A drone's folding front arm ends in a tube that carries the motor pod. One design must serve the left and the right arm.

Distances run from the tube's inboard end:
- A joint sleeve of 40.1 mm bore holds the first 67 mm. Two 4 mm blind rivets enter from its sides at 35 mm.
- The pod's split neck, 40 mm bore, grips from 360 to 405 mm. A 3 mm pin in its lowest line, at 394 mm, must set the rotor upright.
- The joint is rolled 8° about the tube against the pod, one way on the left arm and the other way on the right.
- The rotor axis is at 462 mm. Thrust is up to 205 N upward.
- Two power wires and a signal lead run inside.
- Spray mist, daily rinsing.

Bent tubes are replaced by the owner, so the price matters. 800 are needed a year.

Bending is worst at the sleeve's mouth: 205 N × (462 − 67) mm = 81 N m. A 40 mm tube with a 1 mm wall has a section modulus of 1,165 mm³, which gives 70 MPa. That is low for 7075-T6, and the 38 mm bore leaves ample room for the wires. Stock tube, sawn to 405 mm and drilled in a jig, keeps the spare cheap.

The 4.1 mm rivet holes go through both side walls at 35 mm, near the neutral axis for thrust.

The pin needs a hole 8° off the bottom line, and the other arm needs its mirror image. I drill two 3.1 mm holes at 394 mm, one 8° from the bottom and one 8° from the top, both towards the same side. Turned over, the same tube fits the other arm. The spare hole lies inside the pod's neck, which covers it. Anodising protects the wall.

The model, in FreeCAD:

```python
"""Front outer tube."""

import FreeCAD as App
import Part
from FreeCAD import Vector

TUBE_D, TUBE_WALL = 40, 1  # in aluminium about as heavy as a carbon tube of 40 mm outside and 36 mm inside, and half as stiff
OUTER_ARM = 468
KEY_HOLE = 3.1
POD_KEY = -68
TUBE_STOP = 6
RIVET_X, RIVET_HOLE = 41, 4.1
FRONT_CANT = 8
NECK_STOP = -57


def rod(start, end, d):
    """A cylinder between two points."""
    way = end - start
    return Part.makeCylinder(d / 2, way.Length, start, way)


def key_holes(key, cant):
    """Mouths of the holes for the clocking pin. A canted tube has one for each hand, and is turned over for the other; the clamp covers the spare."""
    return [App.Rotation(Vector(1, 0, 0), angle).multVec(Vector(key, 0, -TUBE_D / 2))
            for angle in ((cant, 180 - cant) if cant else (0,))]


def arm_tube(length, key, cant):
    """Along x from the end that sits in the joint."""
    start, end = Vector(0, 0, 0), Vector(length, 0, 0)
    tube = rod(start, end, TUBE_D).cut(rod(start, end, TUBE_D - 2 * TUBE_WALL))
    tube = tube.cut(rod(Vector(RIVET_X - TUBE_STOP, -TUBE_D, 0), Vector(RIVET_X - TUBE_STOP, TUBE_D, 0), RIVET_HOLE))
    for mouth in key_holes(key, cant):
        tube = tube.cut(rod(Vector(key, 0, 0), Vector(key, 2 * mouth.y, 2 * mouth.z), KEY_HOLE))
    return tube


def outer_sizes(cant):
    return OUTER_ARM - TUBE_STOP + NECK_STOP, OUTER_ARM - TUBE_STOP + POD_KEY, cant


result = arm_tube(*outer_sizes(FRONT_CANT))
Part.show(result)
```
